- A removable front cover over the left pole of a circuit breaker, taken off to fit accessories.
- Datum: middle of the breaker's back; x across, y up, z forward.
- It stands on a flat deck at z 104, between the breaker's left edge at x −140 and a neighbouring cover at x −69.7, within y ±124.
- Two M6 pan head screws, heads 12 wide and 4.6 high, enter threaded inserts, each flush with the top of a 16 wide boss on the deck, at x −122.5: y 105, insert top z 107.5; y −58, insert top z 116.5.
- The front must run on from the neighbour's: z 116 at the top, z 120 below y 74, and a raised panel at z 125 between y −66 and 46.
- Indoors, hand contact, flame-retardant, no arc inside.
- 10,000 a year.

There is no arc behind this cover and it is handled from the front, so a flame-retardant PC-ABS shell does, injection moulded with a 2.5 mm wall. It is 69.4 mm wide, which leaves 0.6 mm to the neighbour and 0.3 mm to the breaker's edge.

The outside follows the neighbour's three levels, and the inside follows the outside, so the wall does not thicken under the raised panel. Everything draws front to back, with 0.5 degrees of draft on all but the short screw holes and the 0.7 mm deep groove.

The screws sit in 15 mm wells, 6 mm deep, so the 4.6 mm heads lie 1.4 mm below the surface. Their walls are 3 mm thick, and where the lower well meets the panel's left side the plastic is 5 mm thick, so the gate belongs near there, to pack it against a sink mark. The floor of each well is 2.5 mm thick and rests on its insert's boss, so tightening clamps the plastic against a firm seat and does not bend the shell. The 7 mm holes leave room to line up the two covers. A shallow groove frames the panel.

The part in OpenSCAD (millimetres):

```openscad
// Neutral cover.

$fn = 96;

PITCH = 70;
HALF_H = 210;
MECH_X = PITCH / 2;
DRAFT = 0.5;
SKIN = 2.5;
DECK = 104;
FACE = 116;
FIELD = 120;
PANEL = 125;
RAIL_TOP = 134;
COVER_END = 124;
NEUTRAL_X = [-139.7, -70.3];
NEUTRAL_PANEL = [-135, -75];
FIELD_END = 74;
PANEL_U = [-83, 70];
WELL_D = 15;
WELL_DEPTH = 6;
NEUTRAL_SCREWS = [for (p = [[105, FACE], [-58, PANEL]]) [MECH_X - 87.5 - PITCH, p[0], p[1] - WELL_DEPTH]];
RAIL_LENGTH = 56;
YOKE_U = -10;
RIM = 0.8;
eps = 0.01;

function span(size, inset = 0) = [size[0] + inset, size[1] - inset];
function about(middle, half) = [middle - half, middle + half];

module patch(xs, us) {
    translate([xs[0], us[0]])
        square([xs[1] - xs[0], us[1] - us[0]]);
}

// A pad that narrows by the draft from d0 up to d1.
module block(xs, us, d0, d1) {
    w = xs[1] - xs[0];
    l = us[1] - us[0];
    taper = 2 * (d1 - d0) * tan(DRAFT);
    translate([(xs[0] + xs[1]) / 2, (us[0] + us[1]) / 2, d0])
        linear_extrude(height = d1 - d0, scale = [(w - taper) / w, (l - taper) / l])
            square([w, l], center = true);
}

// A drafted pad with a chamfer c round its top.
module rimmed_block(xs, us, d0, d1, c) {
    hull() {
        block(xs, us, d0, d1 - c);
        block(span(xs, c), span(us, c), d0, d1);
    }
}

// A round pad or pocket that narrows by the draft from d0 down to d1.
module boss(diameter, d0, d1) {
    translate([0, 0, d1])
        cylinder(h = d0 - d1, r1 = diameter / 2 - (d0 - d1) * tan(DRAFT), r2 = diameter / 2);
}

// A side section run across xs, with drafted ends.
module ridge(section, xs, d0, d1) {
    intersection() {
        rotate([90, 0, 90])
            linear_extrude(height = 2 * HALF_H, center = true)
                polygon(section);
        block(xs, about(0, HALF_H), d0, d1);
    }
}

// The outside of a front cover or, inset by its wall, the room under it.
module front_form(xs, panel, inset = 0) {
    i = inset;
    rail = about(YOKE_U, RAIL_LENGTH);
    bottom = i > 0 ? DECK - eps : DECK;
    c = i > 0 ? 0 : RIM;

    rimmed_block(span(xs, i), about(0, COVER_END - 0.4 - i), bottom, FACE - i, c);
    rimmed_block(span(xs, i), span([0.4 - COVER_END, FIELD_END], i), bottom, FIELD - i, c);
    ridge([
        [PANEL_U[0], FACE - i],
        [PANEL_U[1], FACE - i],
        [PANEL_U[1], FIELD - i],
        [rail[1], PANEL - i],
        [rail[0], PANEL - i],
        [PANEL_U[0], FIELD - i]
    ], span(panel, i), FACE - i, RAIL_TOP);
}

module screw_wells(screws) {
    for (s = screws)
        translate([s[0], s[1], s[2]])
            boss(WELL_D, WELL_DEPTH + eps, 0);
}

// The line round the rating panel.
module panel_line(xs, panel) {
    translate([0, 0, FIELD - 0.7])
        linear_extrude(height = 0.7 + eps) {
            difference() {
                patch(span(panel, -1.2), [PANEL_U[0], PANEL_U[1] + 1.2]);
                patch(panel, PANEL_U);
            }
            patch(span(xs, -1), [PANEL_U[0] - 1, PANEL_U[0]]);
        }
}

module cover(xs, panel, screws) {
    difference() {
        union() {
            difference() {
                front_form(xs, panel);
                front_form(xs, panel, SKIN);
            }
            for (s = screws)
                translate([s[0], s[1], s[2]])
                    boss(WELL_D + 6, WELL_DEPTH - 1.5, -SKIN);
        }
        for (s = screws)
            translate([s[0], s[1], s[2] - SKIN - eps])
                cylinder(h = SKIN + 2 * eps, d = 7);
        screw_wells(screws);
        panel_line(xs, panel);
    }
}

cover(NEUTRAL_X, NEUTRAL_PANEL, NEUTRAL_SCREWS);
```
